- Two of these, face to face, clamp three single-core supply cables side by side where they rise through a switchgear cabinet.
- Cables: 26 to 30 mm thick, up to 300 mm², axes 60 mm apart. The same part must hold every size.
- Datum: the middle cable's axis. A steel bracket, 20 mm high, has its face 25 mm to one side, with M6 threads at 30 and 85 mm each way along the row.
- Room along the row: 104 mm toward the front, 130 mm toward the back.
- Clamps stand 310 mm apart up the cables. A short circuit of 52.5 kA peak drives the cables apart along the row: 0.2 x 52.5² x 310 / 60 = 2.8 kN on each clamp.
- Indoors, beside live conductors; it must insulate and not soften on warm cables.
- Quantity: 2,400 a year.

One shape serves as both halves, so there is only one part to cut. It is routed from 20 mm glass-polyester laminate, which insulates and stays stiff when warm; the bolt holes are drilled in a jig.

Each seat is an arc of 30 mm diameter whose centre lies 2.5 mm outside the parting face, so it is 12.5 mm deep. Two halves that touch close on 25 mm. On a 30 mm cable they stand 5 mm apart and the arcs fit it exactly. A 26 mm cable is nipped by 1 mm. Seats 13 mm deep would only touch it, since the halves would meet at 26 mm, before they squeeze it.

The half is 25 mm deep, which leaves 12.5 mm behind each seat. Bolts stand between the cables and beyond the outer ones, so each cable is clamped from both sides.

In a fault an outer cable pushes on the end land, 1.4 kN for each half. That land is about 20 mm wide, less the 6.6 mm hole: 1,400 / (13.5 x 20) = 5 MPa in shear. The 12.5 mm wall behind the outer seat is worse off, since the push also bends it. With the push at the seat's mouth, 18.75 mm from the middle of that wall, and no help from the end bolt, that is 1,400 x 18.75 / (20 x 12.5² / 6) = 50 MPa, and 1,400 / (12.5 x 20) = 6 MPa of pull: 56 MPa together. The seat's rounded rims take a little off the wall, which makes it 57 MPa. The laminate breaks at about 120 MPa in bending, so the wall holds about twofold. Corners have a 2 mm radius to spare the cable's sheath. The seats' rims at the top and bottom faces are rounded to 2 mm as well, since a cable bends over them in a fault and a sharp rim would cut into it. A rounding cutter follows them on one face, then on the other.

The model, in OpenSCAD:

```openscad
// Cleat half.

$fn = 96;

CLEAR = 6.6;  // clearance hole for M6, ISO 273
SUPPLY_PITCH = 60;
// a half; two close on 25, and fit a core of 30
CLEAT_L = 190;
CLEAT_D = 25;
CLEAT_H = 20;
CLEAT_SEAT = 30;
CLEAT_NIP = 2.5;
CLEAT_BOLTS = [-85, -30, 30, 85];
CLEAT_FILLET = 2;
eps = 0.01;

// Holes along y, which reach so far to each side of their points.
module holes(d, points, reach) {
    for (p = points)
        translate(p)
            rotate([90, 0, 0])
                cylinder(d = d, h = 2 * reach, center = true);
}

// Its parting face on y = 0.
module cleat_outline() {
    offset(r = CLEAT_FILLET)
        offset(delta = -CLEAT_FILLET)
            difference() {
                translate([-CLEAT_L / 2, 0])
                    square([CLEAT_L, CLEAT_D]);
                for (i = [-1:1])
                    translate([i * SUPPLY_PITCH, -CLEAT_NIP])
                        circle(d = CLEAT_SEAT);
            }
}

// Rounds the seats' rims at the top and bottom faces; eps lets the cut cross the faces that it would only touch.
module seat_rims() {
    for (i = [-1:1], turn = [0, 180])
        translate([i * SUPPLY_PITCH, -CLEAT_NIP, 0])
            rotate([turn, 0, 0])
                rotate_extrude()
                    translate([CLEAT_SEAT / 2 + CLEAT_FILLET - eps, CLEAT_H / 2 - CLEAT_FILLET + eps])
                        difference() {
                            translate([-2 * CLEAT_FILLET, 0])
                                square(2 * CLEAT_FILLET);
                            circle(r = CLEAT_FILLET);
                        }
}

difference() {
    linear_extrude(height = CLEAT_H, center = true)
        cleat_outline();
    holes(CLEAR, [for (x = CLEAT_BOLTS) [x, 0, 0]], CLEAT_D + eps);
    seat_rims();
}
```
